Middle panel of a 10 t roller cart's deck; it carries the roller bearings' pads and closes the frame.

- Datum: cart centre, x across, y along.
- Beams below: two along the cart, x 1,180 to 1,300 on both sides; four across, 100 wide, centred on y ±255 and ±765; two short ones between these along the middle, x −50 to 50, y −715 to −305 and −205 to 205. Other panels continue at both ends.
- Welded bar along each side, inner face at x 1,488, to be drilled and tapped from outside at y ±279 after welding.
- A 20 mm thick brace rises at y 0 on each side, from x 1,336 to 1,398.
- A chain rises at each side, outside x 1,440 and beyond y 645.
- M16 threads in the pads above, tapped after welding: y ±187.2 and ±346.2 at x ±35 and ±1,300; y −720.6 at the same x; y 720.6 at x ±410, ±480 and ±1,300.
- Up to 12 kN a bearing.
- Sheets measure 3 × 1.5 m.

The inner bearings stand over beams and the outer ones on a beam's edge, so the panel mainly joins pads to frame. 10 mm S235 is enough for that and welds well.

I end it at y ±740. Both seams then lie on the cross beams at ±765, with 25 mm of landing for this panel and 75 for the next. At 2,976 × 1,480 it comes out of one sheet.

Everything is laser-cut in one pass:

- Slots of 62.4 × 20.4 let the braces through with 0.2 mm of play all round, and locate them for welding.
- Two corner notches, from x 1,440 and y 645, clear the chains.
- Twenty-six 18 mm holes lie under the pad threads. Drill and tap run out in them instead of cutting into deck or beam.
- Notches 12 deep and 20 wide in the side edges, at y ±279, give the side bars' drill and tap the same room.

The part in CadQuery (millimetres):

```python
"""Middle deck."""

import cadquery as cq

SIDES = (-1, 1)
PLATE_T = 10
THICK_T = 20
DECK_X, DECK_SEAM = 1488, 740  # three panels, the size of the laser's table
END_Y = 1990
SKIRT_X = 1440
TAB_PLAY = 0.4
PITCH = 25.4
LOOP_PITCHES = 21
ROW_PITCH = LOOP_PITCHES * PITCH
ROW_Y = [(k - 3.5) * ROW_PITCH for k in range(8)]
LOOP_Y = [y + ROW_PITCH / 2 for y in ROW_Y[:-1]]
DRIVEN_Y = ROW_Y[5]
BLOCK_BOLTS = 159
PAD_RELIEF_D = 18  # holes in the deck under each pad, where drill and tap run out
BLOCK_X, BLOCK_GAP, PAIR_HALF = 1300, 36, 35
TUBE_OUT, TUBE_IN = BLOCK_X - BLOCK_GAP, PAIR_HALF + BLOCK_GAP
SHORT_TUBE = (2 * TUBE_OUT - 4 * TUBE_IN) / 3
CHAIN_SLOT = (SKIRT_X, 645, 855)
BRACE_IN = 1336
BRACE_OUT = 1398
BRACE_Y = [30 - END_Y, *LOOP_Y[1::2], END_Y - 30]
GUIDE_SCREW_Y = [(k - 3.5) * 558 for k in range(8)]
TAP_ROOM = (12, 20)  # notches in the deck's edge: the edge bar is drilled and tapped on the frame, through the guide's own holes

ROW_BLOCKS = (BLOCK_X, PAIR_HALF)
DRIVEN_BLOCKS = (BLOCK_X, TUBE_OUT - SHORT_TUBE - BLOCK_GAP, SHORT_TUBE / 2 + BLOCK_GAP)
BLOCK_BOLTS_AT = [
    (s * x, y + t * BLOCK_BOLTS / 2)
    for y in ROW_Y
    for x in (DRIVEN_BLOCKS if y == DRIVEN_Y else ROW_BLOCKS)
    for s in SIDES
    for t in SIDES
]
y0 = -DECK_SEAM
y1 = DECK_SEAM

x, slot_from, slot_to = CHAIN_SLOT
slots = [(s * (x + DECK_X) / 2, (slot_from + slot_to) / 2) for s in SIDES]
braces = [(s * (BRACE_IN + BRACE_OUT) / 2, y) for s in SIDES for y in BRACE_Y if y0 < y < y1]
screws = [(s * DECK_X, y) for s in SIDES for y in GUIDE_SCREW_Y if y0 < y < y1]
bolts = [bolt for bolt in BLOCK_BOLTS_AT if y0 < bolt[1] < y1]

notches = (
    cq.Workplane("XY")
    .pushPoints(screws)
    .box(2 * TAP_ROOM[0], TAP_ROOM[1], PLATE_T, centered=(True, True, False))
    .edges("|Z")
    .fillet(5)
)

panel = (
    cq.Workplane("XY")
    .box(2 * DECK_X, y1 - y0, PLATE_T, centered=(True, True, False))
    .faces(">Z")
    .workplane(origin=(0, 0, PLATE_T))
    .pushPoints(slots)
    .rect(DECK_X - x, slot_to - slot_from)
    .cutBlind(-PLATE_T)
    .pushPoints(braces)
    .rect(BRACE_OUT - BRACE_IN + TAB_PLAY, THICK_T + TAB_PLAY)
    .cutBlind(-PLATE_T)
    .pushPoints(bolts)
    .hole(PAD_RELIEF_D)
    .cut(notches)
)

result = panel
```
